Between a robot arm's roll joint and its elbow joint sits one link, which you are to design. Let z be the elbow's axis, with its output face at z = 0, and let x point to the roll joint.

The output has a 46 mm boss, with twelve M4 and a 3 mm dowel on a 77 mm circle. Its gear, 110 mm across and 109 mm over its screw heads, lies below; the next housing, 122 mm across, ends at z -35. The roll joint's collar has a 106 mm spigot, 20 mm long, on an axis at y 52, z 0, with its shoulder at x 129. Twelve M4 screws and four 6 mm pins (0°, 120°, 180°, 240° from -z) enter it radially, 11 mm from the shoulder. A rubber band, 23 mm wide and 1.5 mm thick, covers them, flush with the neck. A cap closes z 35: 122 mm across, spigot 111.9 mm, two M3 standoffs at 41 mm radius. A wire coil up to 82 mm across turns in the collar's end and beyond it, as far as x 94; its wires go on to the cap's side through a rubber grip for a 16 mm hole. Peak torque is 200 N m. One a year.

Two joints at right angles, 52 mm apart, call for a barrel with an offset neck. It is milled from 6061 billet, which suits a single piece.

A web 7 mm thick lies on the elbow's output and is centred by a 46 H7 bore. The skirt below it is 112 mm inside, so it passes over the gear's 110 mm ring with 1 mm to spare and leaves a 5 mm wall. The cap fits a bore of the same size on the other side.

The neck ends in a socket for the collar, 106 H7 inside and 114 mm outside. Its 4 mm wall takes the countersunk M4 heads. At 200 N m it sees about 8 MPa through the holes. The screws have play, so the four pins fix the angle; their uneven spacing lets the collar fit one way only.

Behind the socket an 88 mm pocket gives the coil room to open. A 64 mm step follows, then a 16 mm hole on the cap's side of the web for the wires. The part is anodised.

CAD program (CadQuery, mm):

```python
"""Elbow carrier."""

import math
import cadquery as cq

J4_X = 52
EDGE = 0.5  # lead-in chamfer
SINK = 0.3  # countersunk heads lie this far under a round face
M = 4
CLEAR = 4.5  # ISO 273 medium
SUNK_HEAD = 2.24  # ISO 10642, times the thread
DOWEL_HOLE = 3.2
BAND_T = 1.5

# joint
GEAR_D = 110
SPLINE_PCD = 77
COUNT = 12
BOSS = 46
WEB = 0  # underside of the web for the output's screws
WEB_T = 7

# collar
SPIGOT = 106
COLLAR_LONG = 20
SCREW_AT = 11
PIN_D = 6
COLLAR_PINS = (0, 120, 180, 240)  # spring pins take up the play that the radial screws leave, and fit one way only

# barrel and neck
CAP_D = 122
CAP_BORE = 112
CAP_SCREW_R = 41
CAP_TURN = -45
LOW, HIGH = -34.5, 35
BLEND = 7
MOUTH = 129
ROWS = [(0, 13, 44, 22, 3), (28, 26, 48, 24, 3), (54, 38, 51, 29, 3), (80, 47, 54, 43, 2.4), (106, J4_X, 58.5, 58.5, 2)]
POCKETS = [(88, 50, 0, 92), (64, 46, 0, 72), (16, 30, 15, 40)]
SOCKET_D = 2 * ROWS[-1][2] - 2 * BAND_T
SOCKET_WALL = (SOCKET_D - SPIGOT) / 2


def neck_section(x, y, half_y, half_z, full):
    """2 is an ellipse; a greater fullness squares it."""
    plane = cq.Workplane("YZ", origin=(x, y, 0))
    if half_y == half_z:
        return plane.circle(half_y).val()
    ways = [(math.cos(a), math.sin(a)) for a in (math.radians(15 * k) for k in range(24))]
    sizes = [(abs(c) ** full + abs(s) ** full) ** (-1 / full) for c, s in ways]
    points = [(half_y * c * f, half_z * s * f) for (c, s), f in zip(ways, sizes)]
    return plane.spline(points, periodic=True, makeWire=True).val()


def on_barrel(edge):
    points = [edge.positionAt(t) for t in (0, 0.3, 0.5, 1)]
    return all(abs(math.hypot(p.x, p.y) - CAP_D / 2) < 0.01 for p in points)


def outward(d, turns):
    """Places round the socket, looking outward."""
    mouth = cq.Location((MOUTH, J4_X, 0), (0, 1, 0), 90)
    return [
        mouth
        * cq.Location((0, 0, 0), (0, 0, 1), turn)
        * cq.Location((d / 2, 0, -SCREW_AT), (0, 1, 0), 90)
        for turn in turns
    ]


# The barrel, and the neck blended into it
carrier = (
    cq.Workplane("XY")
    .cylinder(HIGH - LOW, CAP_D / 2, centered=(True, True, False))
    .translate((0, 0, LOW))
    .rotate((0, 0, 0), (0, 0, 1), 180)
)
neck = cq.Workplane(obj=cq.Solid.makeLoft([neck_section(*row) for row in ROWS]))
carrier = carrier.union(neck)
carrier = carrier.edges("%BSPLINE").filter(on_barrel).fillet(BLEND)

# The neck ends in a socket for a collar, under a band
rod = cq.Workplane("YZ", origin=(ROWS[-1][0], J4_X, 0)).circle(SOCKET_D / 2).extrude(MOUTH - ROWS[-1][0])
socket = (
    cq.Workplane("XY", origin=(MOUTH, J4_X, 0))
    .polyline([
        (-COLLAR_LONG - 1, 0),
        (-COLLAR_LONG - 1, SPIGOT / 2),
        (-1, SPIGOT / 2),
        (0, SPIGOT / 2 + 1),
        (0, 0),
    ])
    .close()
    .revolve(360, (0, 0, 0), (1, 0, 0))
)
carrier = carrier.union(rod).cut(socket)
carrier = (
    carrier
    .pushPoints(outward(SOCKET_D + 2 * EDGE, [180 / COUNT + 360 * k / COUNT for k in range(COUNT)]))
    .cskHole(CLEAR, SUNK_HEAD * M + 2 * (SINK + EDGE), 90, depth=SOCKET_WALL + 1 + EDGE)
)
carrier = carrier.pushPoints(outward(SOCKET_D + 2, COLLAR_PINS)).hole(PIN_D, SOCKET_WALL + 2)

# A web for the output's screws, with a skirt round the gear
room = (
    cq.Workplane("XZ")
    .polyline([
        (0, LOW),
        (GEAR_D / 2 + 2, LOW),
        (GEAR_D / 2 + 1, LOW + 1),
        (GEAR_D / 2 + 1, WEB),
        (BOSS / 2 + 1, WEB),
        (BOSS / 2, WEB + 1),
        (BOSS / 2, WEB + WEB_T),
        (CAP_BORE / 2, WEB + WEB_T),
        (CAP_BORE / 2, HIGH - EDGE),
        (CAP_BORE / 2 + EDGE, HIGH),
        (0, HIGH),
    ])
    .close()
    .revolve(360, (0, 0, 0), (0, 1, 0))
)
web = cq.Workplane("XY", origin=(0, 0, WEB))
spline_screws = web.polarArray(SPLINE_PCD / 2, 0, 360, COUNT).circle(CLEAR / 2).extrude(WEB_T)
spline_pin = web.polarArray(SPLINE_PCD / 2, 180 / COUNT, 360, 1).circle(DOWEL_HOLE / 2).extrude(WEB_T)
web_pillars = web.polarArray(CAP_SCREW_R, CAP_TURN, 360, 2).circle(3 / 2).extrude(WEB_T)
carrier = carrier.cut(room).cut(spline_screws).cut(spline_pin).cut(web_pillars)

for d, y, z, floor in POCKETS:
    carrier = carrier.cut(cq.Workplane("YZ", origin=(floor, y, z)).circle(d / 2).extrude(2 * MOUTH))

result = carrier
```
